- The body of a free-running rear wheel on a ride-on floor scrubber, between tyre and bearings.
- A tyre maker casts a solid polyurethane tread on it, 300 mm across and 102 mm wide, bonded to a cylinder of 250 mm.
- It turns on two sealed ball bearings, 35 × 72 × 17 mm, on a fixed axle. A spacer holds their inner rings 52 mm apart, evenly about the wheel's mid-plane.
- Load: 4.5 kN upright, and 1.5 kN sideways at the tread in turns.
- Wet floors with cleaning water, indoors.
- The maker needs 800 a year and can't pay for expensive tools.

At 800 a year a sand-casting pattern is cheap, and cast iron gives a stiff rim and hub in one piece. The section is the same on both sides of a 12 mm web in the mid-plane, so each half of the mould draws freely. The inner faces of the rim and the outside of the hub taper by 1 in 20 for that, with 8 mm radii at the web.

The rim is turned to 250 mm for the bond. It is 96 mm wide, 3 mm inside the tread at each edge, and 8 mm thick at its ends.

The side force makes a couple of 1,500 × 0.15 = 225 N m. Over bearing centres 69 mm apart that adds 3.3 kN to one bearing, which then carries 5.5 kN with its half of the upright load. The hub leaves 11 mm of iron round each seat.

The wheel turns about a still axle, so the outer rings must sit tight. Their seats are bored to 71.97 mm, against shoulders left by a 64 mm bore.

The part in build123d (millimetres):

```python
"""Wheel centre."""

import math
from build123d import *

HOME = Location()
BOTH = (1, -1)  # the two ends of the hub, along z from the mid-plane


def contour(corners, inset=0):
    """A closed wire through corners (u, v, radius), with each side moved inward by inset (one number, or one a side)."""
    count = len(corners)
    points = [Vector(*c[:2]) for c in corners]
    hand = math.copysign(1, sum(points[k - 1].cross(points[k]).Z for k in range(count)))
    insets = inset if isinstance(inset, list) else [inset] * count
    ways = [(points[(k + 1) % count] - points[k]).normalized() for k in range(count)]
    turns = []
    for k, corner in enumerate(corners):
        into, out, before, after = ways[k - 1], ways[k], insets[k - 1], insets[k]
        sine = into.cross(out).Z
        tip = points[k] + (out * before - into * after) * (hand / sine)
        radius = corner[2] if len(corner) > 2 else 0
        radius = radius and max(radius - math.copysign(1, sine * hand) * (before + after) / 2, 0)
        half = math.atan2(abs(sine), into.dot(out)) / 2
        reach = radius * math.tan(half)
        turns.append((tip - into * reach, tip + (out - into).normalized() * radius * (1 / math.cos(half) - 1), tip + out * reach, radius))
    edges = []
    for (start, middle, end, radius), following in zip(turns, turns[1:] + turns[:1]):
        if radius:
            edges.append(Edge.make_three_point_arc(start, middle, end))
        if (following[0] - end).length > 1e-6:
            edges.append(Edge.make_line(end, following[0]))
    return Wire(edges)


def turned(profile, place=HOME, mode=Mode.ADD):
    """Revolves corners (radius, z) about the z axis of place."""
    revolve(place * (Plane.XZ * Face(contour(profile))), Axis(place), mode=mode)


REAR_TYRE = (300, 102)
RIM_D = 250
WHEEL_BEARING = (35, 72, 17)
HUB_HALF = 43  # to the outer face of each bearing
WHEEL_SEAT = WHEEL_BEARING[1] - 0.03  # N7
WEB_HALF, HUB_R, WHEEL_BORE, RIM_HALF = 6, 47, 64, REAR_TYRE[1] / 2 - 3
RIM_INSIDE, WHEEL_CHAMFER = RIM_D / 2 - 8, 1  # the chamfer breaks the edges where a turned face meets the cast skin


def wheel_section(stock=0):
    """The cast wheel centre, with stock on the faces that are turned."""
    rim, wide, bore = RIM_D / 2 + stock, RIM_HALF + stock, WHEEL_BORE / 2 - stock
    half = [(rim, wide), (RIM_INSIDE + stock / 20, wide), (RIM_INSIDE - (wide - stock - WEB_HALF) / 20, WEB_HALF, 8), (HUB_R + (HUB_HALF - WEB_HALF) / 20, WEB_HALF, 8), (HUB_R - stock / 20, HUB_HALF + stock), (bore, HUB_HALF + stock)]
    outside, within = ([(rim + wide / 40, 0)], [(bore - wide / 30, 0)]) if stock else ([], [])  # draft from the parting
    return outside + half + within + [(r, -z, *blend) for r, z, *blend in half[::-1]]


outer, width = WHEEL_SEAT, WHEEL_BEARING[2]
with BuildPart() as centre:
    turned(wheel_section())
    chamfer([edge for edge in centre.edges().filter_by(GeomType.CIRCLE) if round(edge.radius, 3) in (RIM_INSIDE, HUB_R)], WHEEL_CHAMFER)
    for hand in BOTH:
        turned([(0, hand * (HUB_HALF - width)), (outer / 2, hand * (HUB_HALF - width)), (outer / 2, hand * (HUB_HALF - 1)), (outer / 2 + 1, hand * HUB_HALF), (0, hand * HUB_HALF)], mode=Mode.SUBTRACT)

result = centre.part
```
